Job: link a crank pin to the rocker arm that swings a loom's sley, 771 strokes a minute, in splashing oil. The force is an estimated 5.2 kN, push and pull in turn.

Datum is the crank pin's axis, with y toward the wrist pin and x along the pins.

- Crank end: half shells 49 outside and 38 wide, between webs 44 apart. A separate cap closes it at y 0 with two M8 x 40 screws at z ±32; 22 of each lies in the cap.
- Wrist end, at y 95: a bush 28 outside and 20 long, on a pin of 25. It works in a fork with a gap of 20.6, which encloses the wrist out to about 30.

Except toward the wrist, nothing may reach beyond 55 from the crank pin's axis, where the bath's wall comes near. Two go into each loom, so plan for 800 a year.

The load reverses 13 times a second, so I want a tough iron. GJS-600 can be sand cast close to shape, which leaves only the eyes, side faces, joint and holes to machine. Both eyes are bored in one set-up, which keeps them parallel.

The big end is 43.4 wide and so guides itself between the webs with 0.3 on each side. Its bore of 49 takes the shells. The M8 threads run right through ears 24 deep, and the screws fill 18 of that. They stand close in, with 3.5 of iron between hole and bore.

Two dowels 5 x 20 locate the cap. Its screw holes are 9, so with the screws alone it could shift by 0.5 either way and leave a step in the seat of the shells. The dowels press into reamed holes of 5 in the rod's joint, 11 deep, at x 14 and z ±33. I ask the cap's designer for holes of the same size and place, reamed to slide closely over the dowels. The dowels go in before the seat is bored, and as both lie on one side, the cap fits only one way round.

The shank is 16 thick. It clears the fork by 2.3 on each side and can stay as cast. The small eye is machined to 20 wide and is 42 across a bore of 28. Its two walls carry 5,200 / (2 x 7 x 20) = 19 MPa on average. A hole of 5 through its end catches splashed oil for the bush.

CAD program (CadQuery, mm):

```python
"""Connecting rod."""

import cadquery as cq

SIDES = (-1, 1)
DRAFT, STOCK = 1.5, 3  # degrees on cast walls, and what a casting has to spare on faces that are machined
CONROD_L = 95
ROD_HALF = 21.7
ROD_EAR = 22
SHELL_D = 49
SMALL_END_D = 28
SMALL_END_HALF = 10
ROD_SCREWS = [(0, -32), (0, 32)]
ROD_DOWELS = [(14, -33), (14, 33)]  # both on one side, so that the cap fits only one way round


def parted(profile, half, edge=0):
    """A cast pad on both sides of a parting through the origin."""
    pad = profile.extrude(half, taper=DRAFT)
    if edge:
        pad = pad.faces(">X").edges().fillet(edge)
    return pad.mirror("YZ", union=True)


def big_end_casting():
    half = [(-STOCK, 42, 0), (ROD_EAR + 2, 42, 4), (ROD_EAR + 2, 25, 6), (35, 13, 14)]
    profile = cq.Wire.makePolygon([cq.Vector(0, y, s * z) for s in SIDES for y, z, _ in half[::-s]], close=True)
    for y, z, radius in half[1:]:
        corners = [v for v in profile.Vertices() if abs(v.Y - y) + abs(abs(v.Z) - z) < 1e-6]
        profile = profile.fillet2D(radius, corners)
    return parted(cq.Workplane("YZ").add(profile).toPending(), ROD_HALF + STOCK)


def rod_casting():
    shank = parted(
        cq.Workplane("YZ").polyline([(20, -22), (CONROD_L, -17), (CONROD_L, 17), (20, 22)]).close(),
        SMALL_END_HALF - 2,
        3,
    )
    small_end = parted(cq.Workplane("YZ", origin=(0, CONROD_L, 0)).circle(42 / 2), SMALL_END_HALF + STOCK)
    # the seams at both ends of the shank are rounded
    return (
        big_end_casting()
        .union(shank)
        .edges(cq.selectors.BoxSelector((-9, 25, -22.4), (9, 36, 22.4), boundingbox=True))
        .fillet(2)
        .union(small_end)
        .edges(cq.selectors.BoxSelector((-9, 73, -18.5), (9, 86, 18.5), boundingbox=True))
        .fillet(2)
    )


# Joint, side faces and the seat of the shells.
part = (
    rod_casting()
    .intersect(cq.Workplane("XY").box(2 * ROD_HALF, 150, 100, centered=(True, False, True)))
    .cut(cq.Workplane("YZ").circle(SHELL_D / 2).extrude(ROD_HALF + 1, both=True))
)

for s in SIDES:
    part = part.cut(
        cq.Workplane("YZ", origin=(s * SMALL_END_HALF, CONROD_L, 0))
        .circle(44 / 2)
        .extrude(s * (ROD_HALF - SMALL_END_HALF))
    )
part = part.cut(
    cq.Workplane("YZ", origin=(0, CONROD_L, 0)).circle(SMALL_END_D / 2).extrude(SMALL_END_HALF + 1, both=True)
)
part = part.cut(cq.Workplane("XZ").pushPoints(ROD_SCREWS).circle(8 / 2).extrude(-30))
part = part.cut(cq.Workplane("XZ").pushPoints(ROD_DOWELS).circle(5 / 2).extrude(-11))  # reamed for dowels 5 x 20
part = part.cut(cq.Workplane("XZ", origin=(0, CONROD_L, 0)).circle(5 / 2).extrude(-25))  # catches splashed oil

result = part
```
